Two upright rails in a microscope's column guide the slide that carries the head. This is the right one. Millimetres: x from the column's middle, y back from its front, z up from its foot.
- Slide: its 90 degree vee runs on a 6 mm plastic rod at x 15.5, y 9, which mustn't creep.
- Load: 73 N front to back at each end of the slide, shared by two rods.
- Play is taken out at assembly.
- Stop: a screw head on the slide, 7 across, x 8.5, y 13.7 to 17.7, moves between z 24 and 169; fitted from behind at z 57.
- Column seats: M3 threads at x 27, y 11, z 35, 125, 205; room z 6 to 246.
- Cover the gap behind the rack (back at y 22) from x -4 rightward.
- Clear a 13.2 mm pinion at y 27.35, z 150, and its 8 mm shaft.
- 2,500 a year.

Vee, screw flange, stop rib and rear web all run the full height, so one extruded section in 6063-T6 gives them together. It is sawn to 238.5 mm, notched, drilled and anodised. Turned end for end, the same bar also serves the opposite hand.

Each rod passes on 73 / 2 = 36.5 N, which presses on a 45 degree flank with 36.5 x 1.41 = 52 N. The holes for the M3 screws are 3.8 mm wide, so the rail can be pushed 0.4 mm toward the slide before it is tightened. A pin through a 2.5 mm hole keeps the rod from creeping.

The rib is cut away over 152 mm. The 7 mm screw head moves in that notch and meets its ends after 145 mm. An 8 mm hole in the web lets the screw in from behind.

The web is 2 mm thick and passes 0.7 mm behind the rack. A gap 12.7 mm high clears pinion and shaft.

CAD program (build123d, mm):

```python
"""Right rail, drawn where it stands in the microscope: the column's front is at y 145 and its foot at z 35."""

from math import sqrt
from build123d import *

X, Y, Z = Vector(1, 0, 0), Vector(0, 1, 0), Vector(0, 0, 1)
SIDES = (1, -1)  # right, left
CUT = Mode.SUBTRACT
PITCH = {2: 0.4, 2.5: 0.45, 3: 0.5, 4: 0.7, 5: 0.8, 6: 1, 7: 0.75, 22: 0.5, 26: 1}


def seat(at, out):
    """A place whose z points out of the face that it lies on."""
    out = Vector(out)
    return Plane(at, Y.cross(out) if abs(out.Y) < 0.7 else X - out * out.X / out.length**2, out).location


def hole(place, d, depth, tap=False, ream=False, sink=0):
    return dict(place=place, d=d, depth=depth, tap=tap, ream=ream, sink=sink)


SLOT_HALF = 14.5
RAIL_Z, RAIL_L, RAIL_SEAT, RAIL_BACK, RAIL_RIB, GUIDE_X, GUIDE_Y, GUIDE_D, GUIDE_PIN_Z = 42, 238.5, 156, 169.6, (159.4, 162.6), 15.5, 154, 6, 196
RAIL_SCREWS = [seat((s * 27, RAIL_SEAT + 3, z), Y) for s in SIDES for z in (70, 160, 240)]
FOCUS_AT = Vector(0, 172.35, 185)
FOCUS_RANGE = (-33, 112)
PINION_GAP = 12.7
STOP_X = 8.5
STOP_Z = 92
STOP_D = 7


def prism(place, points, height, taper=0, radius=0):
    """A polygon of (x, y) or (x, y, corner radius), raised from a plane and narrowing by the taper."""
    if sum(a[0] * b[1] - a[1] * b[0] for a, b in zip(points, [*points[1:], points[0]])) < 0:
        points = points[::-1]
    with BuildPart() as body:
        with BuildSketch() as plan:
            Polygon(*[p[:2] for p in points], align=None)
            for p in points:
                if r := p[2] if len(p) > 2 else radius:
                    fillet(plan.vertices().sort_by_distance((*p[:2], 0))[0], r)
        extrude(amount=height)
        if taper:
            draft(body.faces().filter_by(Axis.Z, reverse=True), Plane.XY, taper if height > 0 else -taper)
    return place * body.part


def rect(x0, x1, y0, y1):
    return [(x0, y0), (x1, y0), (x1, y1), (x0, y1)]


def block(x0, x1, y0, y1, z0, z1):
    return prism(Pos(0, 0, z0), rect(x0, x1, y0, y1), z1 - z0)


def front(y):
    """The plane (x, z) at y; heights run toward the viewer."""
    return Plane.XZ.offset(-y)


def turned(outer, inner=()):
    with BuildPart() as body:
        with BuildSketch(Plane.XZ):
            Polygon(*[(d / 2, z) for d, z in (*outer, *(inner or [(0, outer[0][1]), (0, outer[-1][1])])[::-1])], align=None)
        revolve(axis=Axis.Z)
    return body.part


def hole_form(place, d, depth, tap, ream, sink):
    """It ends in the drill's point; under a thread the core hole runs on for three pitches."""
    pitch = PITCH[d] if tap else 0
    mouth = [(sink + 0.6, 0.3), (d, (d - sink) / 2)] if sink else [(d, 0.6)]
    core = [(d - pitch, -depth), (d - pitch, -depth - 3 * pitch)] if tap else []
    return place * turned([*mouth, (d, -depth), *core], [(0, mouth[0][1]), (0, -depth - 3 * pitch - 0.3 * (d - pitch))])


def drilled(blank, holes):
    with BuildPart() as body:
        add(blank)
        add([hole_form(**h) for h in holes], mode=CUT)
    return body.part


def handed(part, side):
    return part if side > 0 else part.mirror(Plane.YZ)


def rail_notches(side):
    """Each as its reach from the middle, bottom and top. The right one's ends stop the slide; the left ones clear the wires and the right rail's web."""
    if side > 0:
        return [(13, STOP_Z + FOCUS_RANGE[0] - STOP_D / 2, STOP_Z + FOCUS_RANGE[1] + STOP_D / 2)]
    return [(11, RAIL_Z - 6, FOCUS_AT.Z), (5, RAIL_Z - 6, RAIL_Z + RAIL_L + 6)]


def rail_holes(side):
    """Wide, so that the rail is pushed up to the slide before it is screwed down; a pin keeps the rod from creeping."""
    way_in = [hole(seat((STOP_X, RAIL_BACK, STOP_Z), Y), 8, 2.2)] if side > 0 else []  # for the stop screw
    return [*[hole(p, 3.8, 4) for p in RAIL_SCREWS if side * p.position.X > 0], hole(seat((side * 21.5, GUIDE_Y, GUIDE_PIN_Z), X * side), 2.5, 4), *way_in]


def rail_section(side):
    web, apex, half = RAIL_BACK - 2, GUIDE_X + GUIDE_D / sqrt(2), GUIDE_D / 2 + 0.25
    with BuildSketch() as section:
        Polygon((SLOT_HALF, 148.5), (21.5, 148.5), (21.5, RAIL_SEAT), (31.2, RAIL_SEAT), (31.2, RAIL_SEAT + 3), (17.5, RAIL_SEAT + 3), (17.5, RAIL_BACK),
                (-4, RAIL_BACK), (-4, web), (SLOT_HALF, web), align=None)
        Polygon(*rect(6.5, SLOT_HALF, *RAIL_RIB), align=None)
        Polygon((apex, GUIDE_Y), (apex - half, GUIDE_Y + half), (0, GUIDE_Y + half), (0, GUIDE_Y - half), (apex - half, GUIDE_Y - half), align=None, mode=CUT)  # vee for the rod
        fillet(section.vertices(), 0.5)
    return handed(section.sketch, side)


side = 1

with BuildPart() as rail:
    extrude(Pos(0, 0, RAIL_Z) * rail_section(side), RAIL_L, Z)
    for reach, *ends in rail_notches(side):
        add(prism(front(RAIL_RIB[1] if side > 0 else RAIL_BACK), rect(-reach - 5 * (side > 0), reach + 5 * (side < 0), *ends), 12, radius=3.2), mode=CUT)
    add(block(-20, 20, RAIL_BACK - 2.5, RAIL_BACK, FOCUS_AT.Z - PINION_GAP / 2, FOCUS_AT.Z + PINION_GAP / 2), mode=CUT)

result = drilled(rail.part, rail_holes(side))
```
